- Floor of a valve box on a robot's elbow. Datum: u forward from the elbow axis, y across from the forearm's centre line, z up from the stand's top, mm.
- Stand below: M5 threads at u −55, 80, 210; y 67, −156.
- Nine valves on top: M3 at u 396 and 444; y −280 to 40, every 40.
- Terminal box: M3 at u 275; y −242, −58.
- Manifold on top, y −285: seven fittings, 16.2 across, pass down at u −79 to 53, every 22; M6 at −98 and 72.
- Guard below: M3 at u 270, 305, 340; y −296.
- Hood: M3 at u 200 and 440, z 19, in the plane y = 84.
- Latch: Ø3 rivets at u −3 and 19, z −19, in the plane y = −315.
- Cable grommet, Ø42: u 125, y −232. Earth, M5: u 250, y 60.
- Room: u −110 to 478.
- Hoses pull 60 N at the manifold, which weighs 2 kg.
- 60 a year.

One folded sheet holds everything: DC01, 3 mm thick, laser-cut, folded, tapped and painted. The threads are plugged for painting, and a spot of Ø16 round the earth hole is masked on both faces: the earth lug needs bare metal, as paint could cut the box off from earth. At 3 mm an M3 thread gets six turns, so valves, terminal box and hood screw straight in, without nuts.

The far edge is turned up 32 mm over its whole length. This wall takes the two hood screws and stiffens the tray. On the near side only a 40 mm wide tab is turned down, between relief notches, to carry the latch. The front stays flat and open, so hoses leave the valves freely.

The manifold hangs 129 mm beyond the nearer row of stand screws. Hose pull and weight make 80 N: 80 × 129 / (186 × 3² / 6) = 37 MPa over the manifold's own length, which mild steel bears easily.

The hose fittings pass through Ø18 holes. All bends have a 3 mm inside radius.

CAD program (build123d, mm):

```python
"""Box tray."""

import math
from typing import NamedTuple
from build123d import *

STOCK = 3  # left on cast faces that are machined
LEAD_IN = 0.6
CORD, GLAND_DEPTH, GLAND_W = 2, 1.5, 2.7  # O-rings are squeezed by a quarter
PX = (1, 0, 0)
PY = (0, 1, 0)
PZ = (0, 0, 1)
NZ = (0, 0, -1)
G18 = 9.728  # ISO 228 G1/8
PITCH = {3: 0.5, 4: 0.7, 5: 0.8, 6: 1, 8: 1.25, G18: 0.907, 10: 1.5, 12: 1.75, 16: 2}
CLEAR = {3: 3.4, 4: 4.5, 5: 5.5, 6: 6.6, 8: 9, 10: 11, 12: 13.5, 16: 18}


class Holes(NamedTuple):
    """Round cuts from one side. kind: drill, tap, ream, sink (flat bottom), bore (milled) or seat (bored to H7, with a lead-in)."""
    way: tuple  # out of the metal
    spots: list
    d: float
    depth: float
    kind: str = "drill"
    cored: float = 0  # the opening that is there before
    lead: float = LEAD_IN


class Flat(NamedTuple):
    """A milled face."""
    way: tuple
    at: tuple
    long: float
    wide: float
    stock: float = STOCK + 1


class Spigot(NamedTuple):
    """A round pilot, left standing by cutting away a ring out to the given diameter."""
    way: tuple
    at: tuple
    d: float
    out: float
    depth: float


class Gland(NamedTuple):
    """The groove of an O-ring in a face."""
    way: tuple
    at: tuple
    bore: float


def on(way, at=(0, 0, 0), turn=0):
    """The place whose z is way."""
    x = Vector(PY if abs(way[0]) == 1 else PX)
    return Plane(at, x_dir=x - Vector(way) * x.dot(Vector(way)), z_dir=way).location * Rot(0, 0, turn)


def tap_drill(d):
    return round(d - PITCH[d] + 0.01, 1)


def spun(profile):
    """A solid of revolution about z from corners (r, z)."""
    with BuildPart() as body:
        with BuildSketch(Plane.XZ):
            Polygon(*profile, align=None)
        revolve(axis=Axis.Z)
    return body.part


def stepped(z, *steps, bore=0, edge=0):
    """The profile of a shaft that starts at z, with steps (diameter, where it ends)."""
    points = []
    for d, end in steps:
        points, z = points + [(d / 2, z), (d / 2, end)], end
    (r0, z0), (r1, z1) = points[0], points[-1]
    if edge:
        points = [(r0 - edge, z0), (r0, z0 + edge), *points[1:-1], (r1, z1 - edge), (r1 - edge, z1)]
    lead = edge * (bore > 0)
    return points + list(dict.fromkeys([(bore / 2 + lead, z1), (bore / 2, z1 - lead), (bore / 2, z0 + lead), (bore / 2 + lead, z0)]))


def rod(way, at, d, length, bore=0):
    return on(way, at) * spun(stepped(0, (d, length), bore=bore))


def block(x0, x1, y0, y1, z0, z1):
    return Solid.make_box(x1 - x0, y1 - y0, z1 - z0, Plane((x0, y0, z0)))


def machine(*cuts):
    """Takes holes, seats and flats out of the part that is being built."""
    for cut in cuts:
        if isinstance(cut, Flat):
            add(on(cut.way, cut.at) * block(-cut.long / 2, cut.long / 2, -cut.wide / 2, cut.wide / 2, 0, cut.stock), mode=Mode.SUBTRACT)
            continue
        if isinstance(cut, Spigot):
            add(rod(cut.way, cut.at, cut.out, cut.depth + 1, cut.d), mode=Mode.SUBTRACT)
            continue
        if isinstance(cut, Gland):
            add(on(cut.way, cut.at) * face_gland(0, cut.bore), mode=Mode.SUBTRACT)
            continue
        r, floor = cut.d / 2, -cut.depth
        side = [(r + cut.lead, 0), (r, -cut.lead), (r, floor)] if cut.kind == "seat" else [(r, 0), (r, floor)]
        if cut.kind == "tap":
            side += [(tap_drill(cut.d) / 2, floor), (tap_drill(cut.d) / 2, floor - 2 * PITCH[cut.d])]
        tool = spun([(0, 0), *side, (0, side[-1][1])])
        add([on(cut.way, spot) * tool for spot in cut.spots], mode=Mode.SUBTRACT)


def plate(outline, t, holes=(), cuts=()):
    """Flat stock cut to an outline, with holes (x, y, d)."""
    with BuildPart() as flat:
        with BuildSketch():
            add(outline)
            for x, y, d in holes:
                with Locations((x, y)):
                    Circle(d / 2, mode=Mode.SUBTRACT)
        extrude(amount=t)
        machine(*cuts)
    return flat.part


class Panel(NamedTuple):
    """A flat of a bent piece. Each flange (a, b, angle, Panel) starts left of the line from a to b, which is its x."""
    outline: list
    holes: list = ()
    flanges: list = ()


def edge_of(a, b):
    return Pos(*a) * Rot(0, 0, math.degrees(math.atan2(b[1] - a[1], b[0] - a[0])))


def bent(panel, t, r, cuts=()):
    with BuildPart() as sheet:
        add(plate(Face(Wire.make_polygon(panel.outline)), t, panel.holes))
        for a, b, angle, flange in panel.flanges:
            z, long = t + r if angle > 0 else -r, math.dist(a, b)
            end = Face(Wire.make_polygon([(0, 0, 0), (long, 0, 0), (long, 0, t), (0, 0, t)]))
            add(edge_of(a, b) * Solid.revolve(end, abs(angle), Axis((0, 0, z), (angle, 0, 0))))
            add(edge_of(a, b) * Pos(0, 0, z) * Rot(angle, 0, 0) * Pos(0, 0, -z) * bent(flange, t, r))
        machine(*cuts)
    return sheet.part


def face_gland(z, bore):
    return rod(NZ, (0, 0, z), bore + CORD + GLAND_W, GLAND_DEPTH, bore + CORD - GLAND_W)


GROMMET_HOLE = 42
ELBOW_TOP = 60
BOX_U, BOX_Y, BOX_W = (-110, 478), (-315, 85), (186, 300)
HOOD_T = 1
TRAY_T, STAND_T, STAND_Y, STAND_LEAN = 3, 5, 34, 60
TRAY_W = BOX_W[0] - TRAY_T
LATCH_U = (8, 391)
LATCH_RIVETS = [(-11, -22), (11, -22)]
HOOD_SCREWS = [(u, BOX_W[0] + 16) for u in (200, 440)]
GUARD_SCREWS = [(u, -296) for u in (270, 305, 340)]
MANIFOLD_Y = -285
MANIFOLD_U = [-79 + 22 * k for k in range(7)]
MANIFOLD_SCREWS = (-98, 72)
TRAY_GROMMET, HUB_AT, HUB_SCREWS = (125, -232), (275, -150), (-92, 92)  # HUB is the terminal box
TRAY_EARTH = (250, 60)
VALVES = ["hardener back", "hardener out", "trigger air", "atomising air", "fan air", "solvent", "resin out", "resin back", "chopper air"]  # from y -280 upward
VALVE_U = 420
VALVE_Y = [-280 + 40 * k for k in range(len(VALVES))]
VALVE_SCREWS = (-24, 24)


def rectangle(x0, x1, y0, y1):
    return [(x0, y0), (x1, y0), (x1, y1), (x0, y1)]


def flange_on(a, b, angle, high, *more):
    return a, b, angle, Panel(rectangle(0, math.dist(a, b), 0, high), *more)


def stand_leg(angle):
    """A leg's flat length, and how far from the middle its top flange starts."""
    a = math.radians(angle)
    long = (TRAY_W - ELBOW_TOP - STAND_T - 3 * STAND_T * (1 - math.cos(a))) / math.sin(a)
    return long, STAND_Y + 3 * STAND_T * math.sin(a) + long * math.cos(a)


STAND_THREADS = Holes(PZ, [(u, y, TRAY_W - ELBOW_TOP) for u in (-55, 80, 210) for y in (stand_leg(90)[1] + 18, -stand_leg(STAND_LEAN)[1] - 45)], 5, STAND_T + 2, "tap")
VALVE_THREADS = Holes(PZ, [(VALVE_U + x, y, TRAY_T) for y in VALVE_Y for x in VALVE_SCREWS], 3, TRAY_T + 2, "tap")
HUB_THREADS = Holes(PZ, [(HUB_AT[0], HUB_AT[1] + y, TRAY_T) for y in HUB_SCREWS], 3, 4, "tap")
HOOD_THREADS = Holes(PY, [(u, BOX_Y[1] - HOOD_T, w - TRAY_W) for u, w in HOOD_SCREWS], 3, TRAY_T + 2, "tap")


def tray_panel():
    u0, u1, y0, y1, tab = BOX_U[0] + 2, BOX_U[1] - 8, BOX_Y[0], BOX_Y[1] - HOOD_T - 2 * TRAY_T, LATCH_U[0]
    root = y0 + 2 * TRAY_T
    notch = [(tab - 23, y0), (tab - 23, root + 2), (tab - 20, root + 2), (tab - 20, root)]
    holes = [*((u, y, CLEAR[5]) for u, y, _ in STAND_THREADS.spots), *((u, y, CLEAR[3]) for u, y in GUARD_SCREWS), *((u, MANIFOLD_Y, 18) for u in MANIFOLD_U),
             *((u, MANIFOLD_Y, CLEAR[6]) for u in MANIFOLD_SCREWS), (*TRAY_GROMMET, GROMMET_HOLE), (*TRAY_EARTH, CLEAR[5])]
    return Panel([(u0, y0), *notch, *((2 * tab - u, y) for u, y in notch[::-1]), (u1, y0), (u1, y1), (u0, y1)], holes, [
        flange_on((u0, y1), (u1, y1), 90, 26), flange_on((tab + 20, root), (tab - 20, root), -90, 28, [(20 + x, -w - 2 * TRAY_T, 3.2) for x, w in LATCH_RIVETS])])


panel = tray_panel()
t = TRAY_T
r = TRAY_T
cuts = [VALVE_THREADS, HUB_THREADS, HOOD_THREADS]

with BuildPart() as sheet:
    add(plate(Face(Wire.make_polygon(panel.outline)), t, panel.holes))
    for a, b, angle, flange in panel.flanges:
        z, long = t + r if angle > 0 else -r, math.dist(a, b)
        end = Face(Wire.make_polygon([(0, 0, 0), (long, 0, 0), (long, 0, t), (0, 0, t)]))
        add(edge_of(a, b) * Solid.revolve(end, abs(angle), Axis((0, 0, z), (angle, 0, 0))))
        add(edge_of(a, b) * Pos(0, 0, z) * Rot(angle, 0, 0) * Pos(0, 0, -z) * bent(flange, t, r))
    machine(*cuts)

result = sheet.part
```
